Please design the tray of a small beam lifter. It hangs by four falls of 1.2 mm string from a 5 mm crossbar, 83 mm above the tray's top. The strings leave the bar 43 mm to either side of the tray's centre; along the machine their spread is yours to choose.

The tray takes 50 g, placed near the middle, and is set down on the table to be loaded. The machine stands loose, and it tips once tray and load together pass about 71 g, so the tray's own weight comes straight off the payload. With the tray on the table the crossbar is 103 mm ahead of the front edge of the machine's base, and the tray should not touch that edge. Children handle it, indoors, sometimes with wet hands.

Weight comes first: 71 g less the 50 g payload leaves 21 g for the tray. Planed pine board, 63 × 98 × 6 mm, weighs about 18 g at 0.5 g/cm³. The same tray in birch plywood would weigh 25 g and fail.

The four holes are 2 mm, in a rectangle of 52 × 86 mm. The 86 mm matches the strings' places on the crossbar, so they hang straight when seen from the front. The 52 mm spread keeps all four falls taut under a load that is a little off centre, but it does not lessen the tilt. The two falls of each side meet at the bar, so the tray swings until the weight of tray and load hangs under it: 50 g set 10 mm off centre along the machine shifts that weight by 50 × 10 / 68 = 7.4 mm and tilts the tray about 5°, as long as the string does not slip at the bar. A knot of some 3.6 mm under each hole cannot pull through.

Half the tray's length is 31.5 mm, well short of the 103 mm to the base, which leaves room to swing. The outline is routed with 5 mm corner radii for small hands, and the holes are drilled in the same board, with at least 4.5 mm of wood to the edge.

The model, in CadQuery:

```python
"""Tray. The origin is the middle of its underside, so its top is at z = BOARD; x runs along the machine."""

import cadquery as cq

BOARD = 6  # planed pine board
CORNER_R = 5
STRING_Y = 43
TRAY_L = 63
TRAY_W = 98
TRAY_HOLE = 2
STRING_X = 26
SIDES = (-1, 1)  # either way from the middle
TRAY_HOLES = [(a * STRING_X, b * STRING_Y) for a in SIDES for b in SIDES]

tray = (
    cq.Workplane("XY")
    .rect(TRAY_L, TRAY_W)
    .extrude(BOARD)
    .edges("|Z")
    .fillet(CORNER_R)
    .faces(">Z")
    .workplane(origin=(0, 0, BOARD))
    .pushPoints(TRAY_HOLES)
    .hole(TRAY_HOLE)
)

result = tray
```
